The rear wall of a chiller's cold tank is insulated with two identical layers, one behind the other. Design one layer. Datum: lower left corner of the wall's outer face, seen from behind the tank with the return pipe on the left.

- The wall is 129 mm wide. Insulation of the sides stands past it at both edges, and that of the floor lies under it. The tank's rim overhangs at 127 mm height.
- A 13 mm return pipe leaves the wall 20.5 mm from the left and 13.5 mm up. It is already fixed when the layers go on, and 15.5 mm behind the wall it starts to bend upward with a 20 mm radius.
- A jacketed hose passes 21 mm behind the wall.
- Together the layers may pass about 2 W/m²K.
- Tank at down to -15 °C, moist room air at 25 °C: condensation must not soak in.
- 2,000 layers a year.

Each layer is a plain sheet of closed-cell foam, 129 × 126 × 10 mm, cut on a steel-rule die. Closed cells do not take up condensate. At about 0.04 W/mK, two layers pass 0.04/0.020 = 2 W/m²K, and their 20 mm stay 1 mm clear of the hose.

The width fills the space between the side slabs, so no cold edge is left bare. The height leaves 1 mm under the rim.

The pipe goes through a round hole, not a slit, since a slit would let moist air reach the cold wall. The layer must therefore be threaded over the pipe's bend, which a 10 mm sheet does more easily than a 20 mm one. The hole is 14 mm for the 13 mm pipe. That 0.5 mm all round also helps in place: the outer layer reaches 4.5 mm into the bend, where the pipe's upper side has risen by about 4.5²/(2 × 13.5) = 0.75 mm, and the foam yields by the rest. Below the pipe a gap stays open, 0.5 + 4.5²/(2 × 26.5) = 0.9 mm wide at the outer face, and would let moist air in as a slit does. The foam tape that is wound round the pipe behind the layers must therefore butt against the outer one and shut it.

The model, in CadQuery:

```python
"""Rear foam. One of two plies.

The origin is the middle of the face towards the wall, 64.5 to the right of the brief's datum and 63 above it.
Seen from behind the tank, x points right, y up and z away from the wall.
"""

import cadquery as cq

HEIGHT = 559
STAINLESS = 1
TOP_Z = HEIGHT - STAINLESS
PORT_X = 44
TANK_W = 127
TANK_H = 127
FOAM = 20
GASKET_GAP = 4
TANK_TOP = TOP_Z - GASKET_GAP
TANK_Z = TANK_TOP - TANK_H - STAINLESS
TANK_OUT_W = TANK_W + 2 * STAINLESS
FOAM_H = TANK_H - STAINLESS
JET_Z = TANK_Z + 13.5
BARB_D = 13
RETURN_TUBE = (BARB_D, 2)

REAR_FOAM_HOLE, REAR_FOAM_HOLE_D = (-PORT_X, JET_Z - TANK_Z - FOAM_H / 2), RETURN_TUBE[0] + 1

ply = (
    cq.Workplane("XY")
    .rect(TANK_OUT_W, FOAM_H)
    .extrude(FOAM / 2)
    .faces(">Z")
    .workplane(origin=(0, 0, 0))
    .pushPoints([REAR_FOAM_HOLE])
    .hole(REAR_FOAM_HOLE_D)
)

result = ply
```
